A drone's camera hangs on four soft links that keep motor vibration out of the picture. Heights are from the underside of the lower plate, in mm.
- Lower plate: 0 to 2.6. Upper plate: 13 to 15.6.
- Each plate has four holes, 7.4 across, on a 36 square, with a recess 10.6 across and 1.2 deep in its outer face. Nothing may stand out of the recesses.
- Load: about 100 g hangs on the four, so 0.25 N each, always pulling.
- Fitting: by hand, without tools or glue, from between or outside the plates.
- Outdoors, from frost to summer sun.
- 120,000 a year.

At 0.25 N a solid rubber post would hardly give, so the link is a hollow bulb. Silicone stays soft in frost and stands sunlight.

The bulb is 14 mm across at the middle, with a wall of 1.2 mm there, and fills the 10.4 mm between the plates. At each end a 7.4 mm neck fits the plate's hole, and a head 10 mm across and 1.2 thick lies in the recess, flush with the plate. The head overlaps the hole by 1.3 mm all round, which holds the pull.

A 5.2 mm bore runs in from both ends. It lets a head fold inward as it is pushed through the hole, and it lets the core pin out of the mould: the soft bulb is simply stripped off. The mould itself parts through the axis. Both ends are alike, so the damper can't be fitted upside down.

The model, in build123d:

```python
"""Damper."""

from build123d import *

PLATE_THICK = 2.6
UPPER_PLATE_Z = 93.2
LOWER_PLATE_Z = 80.2
DAMPER_D = 14
DAMPER_NECK_D = 7.4
DAMPER_HEAD_D = 10
DAMPER_HEAD = 1.2
DAMPER_BORE = 5.2
DAMPER_WALL = 1.2


def damper_core():
    height = UPPER_PLATE_Z + PLATE_THICK - LOWER_PLATE_Z
    with BuildPart() as part:
        with BuildSketch(Plane.XZ):
            with BuildLine():
                belly_arc = ThreePointArc((DAMPER_BORE / 2, PLATE_THICK + 1.2), (DAMPER_D / 2 - DAMPER_WALL, height / 2), (DAMPER_BORE / 2, height - PLATE_THICK - 1.2))
                Polyline(belly_arc @ 1, (DAMPER_BORE / 2, height), (0, height), (0, 0), (DAMPER_BORE / 2, 0), belly_arc @ 0)
            make_face()
        revolve(axis=Axis.Z)
    return part.part


height = UPPER_PLATE_Z + PLATE_THICK - LOWER_PLATE_Z
half = [(0, 0), (DAMPER_HEAD_D / 2 - 0.5, 0), (DAMPER_HEAD_D / 2, 0.6), (DAMPER_HEAD_D / 2, DAMPER_HEAD), (DAMPER_NECK_D / 2, DAMPER_HEAD), (DAMPER_NECK_D / 2, PLATE_THICK), (DAMPER_D / 2 - 1.9, PLATE_THICK)]
with BuildPart() as part:
    with BuildSketch(Plane.XZ):
        with BuildLine():
            Polyline(*[(r, height - z) for r, z in reversed(half)], *half)
            ThreePointArc(half[-1], (DAMPER_D / 2, height / 2), (half[-1][0], height - PLATE_THICK))
        make_face()
    revolve(axis=Axis.Z)
    add(damper_core(), mode=Mode.SUBTRACT)

result = part.part
```
